On top of a phone gimbal's plastic dome stands a 1/4-20 UNC thread that carries the phone's arm. Heights count from the dome's top face. The plastic boss that holds this part is 13.6 mm across and reaches from 7.4 below that face up to it. Above, a lock wheel fills 0.1 to 6.1, and the arm's threaded insert starts at 6.1 and is 4.8 deep, with a floor 0.2 beyond it. The arm may be backed off by one turn to set its heading, and the wheel is then jammed against it by hand with about 0.5 N m. A hand that sets the phone's tilt by pushing at the clamp's top bends the thread with up to 1.4 N m. It must never turn or pull out of the plastic, indoors, in 100,000 products a year.

The thread must not turn in plastic, so it gets a hexagonal head, 9 across the flats and 3 high, with the dome moulded round it. The head's upper face lies 2.6 below the surface. That leaves 1.8 mm of plastic under it and about 1.6 beside its corners.

The shank is 13.3 long and ends 10.7 above the dome. The arm's insert gets 4.6 mm of thread, and 3.3 after a full turn back, without touching the floor of its hole.

It is cold-headed from low-carbon steel with a rolled thread, which wastes no bar at 100,000 a year, and nickel-plated because the thread shows when the arm is off. The first 1.6 mm above the head stays at the blank's 5.5 mm; the thread starts inside the plastic, so the wheel can run right down. At the 4.8 mm thread root, 1400 N mm bends it with 32 × 1400/(π × 4.8³) = 129 MPa, which the steel bears.

CAD program (OpenSCAD, mm):

```openscad
// Top stud. z = 0 is the head's upper face, 2.6 below the dome's top face; the thread points up.

$fn = 96;

QUARTER = 6.35;
STUD_L = 13.3;
STUD_AF = 9;
STUD_HEAD = 3;
STUD_NECK = 1.6;
STUD_BLANK = 5.5;
eps = 0.01;

module stud() {
    rotate_extrude()
        polygon([
            [0, -eps],
            [STUD_BLANK / 2, -eps],
            [STUD_BLANK / 2, STUD_NECK],
            [QUARTER / 2, STUD_NECK],
            [QUARTER / 2, STUD_L],
            [0, STUD_L]
        ]);
    translate([0, 0, -STUD_HEAD])
        cylinder(h = STUD_HEAD, r = STUD_AF / 2 / cos(30), $fn = 6);
}

stud();
```
